A walking robot of 69 kg, carrying up to 4 kg, needs a tread under each foot that grips smooth indoor floors and softens the step.

- Datum: the point under the ankle, front along −y.
- Above it is a flat metal foot plate, 88 mm wide, from y = −157 to 61, with corner radii of 40 mm in front and 38 mm behind.
- Round the plate runs a plastic shoe with its outer edge at x = ±55, y = −168 and y = 72. Between these it follows the curve |x/55|^3.4 + |(y + 48)/120|^3.4 = 1. The tread must stay within that edge.
- Three screws that hold the shoe are driven from below, at (0, −130) and (±34, 42). Their heads sit in 6.5 mm recesses in the plate and must stay within reach.
- The leg allows up to 8 mm of thickness.
- One foot may carry the whole robot.
- 400 a year, with left and right the same.

Grip and damping call for rubber, and a flat tread can be cut straight from 6 mm sheet. No mould is needed, and a worn sole is replaced by cutting another.

The outline is 108 × 238 mm and follows the shoe's curve, with 54 and 119 mm in place of 55 and 120. A plain rectangle of that size, with radii of 50 mm in front and 48 mm behind, also stays 1 mm inside the shoe at the toe, the heel and the middle of each side, but its corners are too full: on the flanks it stands out by almost 3 mm near y = 33, and by about 2.3 mm near y = −127. The curve keeps the sole about 1 mm inside all round, and still at least 6 mm past the metal plate. With 73 kg on one foot the mean pressure is then 716 N / 23,100 mm² = 0.03 MPa, so the rubber hardly settles.

With that outline the sole reaches 6 to 12 mm past the metal plate. That rim is softer underfoot, so the plate's edge is what balance should count on.

Three 7 mm holes let a driver reach the shoe's screws with the sole in place. The shape is symmetric about its length, so one part fits both feet. It is glued to the plate.

The part in build123d (millimetres):

```python
"""Sole."""

from build123d import *

X, Y, Z = Vector(1, 0, 0), Vector(0, 1, 0), Vector(0, 0, 1)
WAYS = {"X": X, "Y": Y, "Z": Z}
PLANES = {"X": Plane.YZ, "Y": Plane.XZ, "Z": Plane.XY}  # a sketch across X is in (y, z), across Y in (x, z)
FAR = 2000


def both(points):
    """Points and their mirror images, in the order of a closed outline."""
    return [*points, *((-p[0], *p[1:]) for p in reversed(points) if p[0])]


def hoop(x0, x1, y0, y1, fullness):
    """A closed curve like the shoe's: 2 is an ellipse, 5 nearly square."""
    points = []
    for k in range(24):
        u, v, _ = (Rot(0, 0, 15 * k) * Pos(X)).position
        reach = (abs(u) ** fullness + abs(v) ** fullness) ** (-1 / fullness)
        points.append(Vector((x0 + x1 + (x1 - x0) * u * reach) / 2, (y0 + y1 + (y1 - y0) * v * reach) / 2, 0))
    return Face(Wire([Edge.make_spline(points, periodic=True, parameters=list(range(25)))]))


def disc(d, *points):
    with BuildSketch() as sketch:
        with Locations(*(p[:2] for p in points or [(0, 0)])):
            Circle(d / 2)
    return sketch.sketch


def pad(sketch, axis, start, end, mode=Mode.ADD):
    """Extrudes a sketch along an axis, from one level to another."""
    faces = [Pos(WAYS[axis] * min(start, end)) * (PLANES[axis] * face) for face in sketch.faces()]
    return extrude(faces, abs(end - start), dir=WAYS[axis], mode=mode)


def cut(sketch, axis, start=-FAR, end=FAR):
    pad(sketch, axis, start, end, Mode.SUBTRACT)


def holes(d, points, axis, start=-FAR, end=FAR):
    cut(disc(d, *points), axis, start, end)


SOLE_T = 6
SHOE_SCREWS = ((0, -130), *both([(34, 42)]))


def footprint(margin):
    """The shoe's outer edge, moved in by a margin."""
    return hoop(margin - 55, 55 - margin, margin - 168, 72 - margin, 3.4)


with BuildPart() as part:
    pad(footprint(1), "Z", 0, SOLE_T)
    holes(7, SHOE_SCREWS, "Z")

result = part.part
```
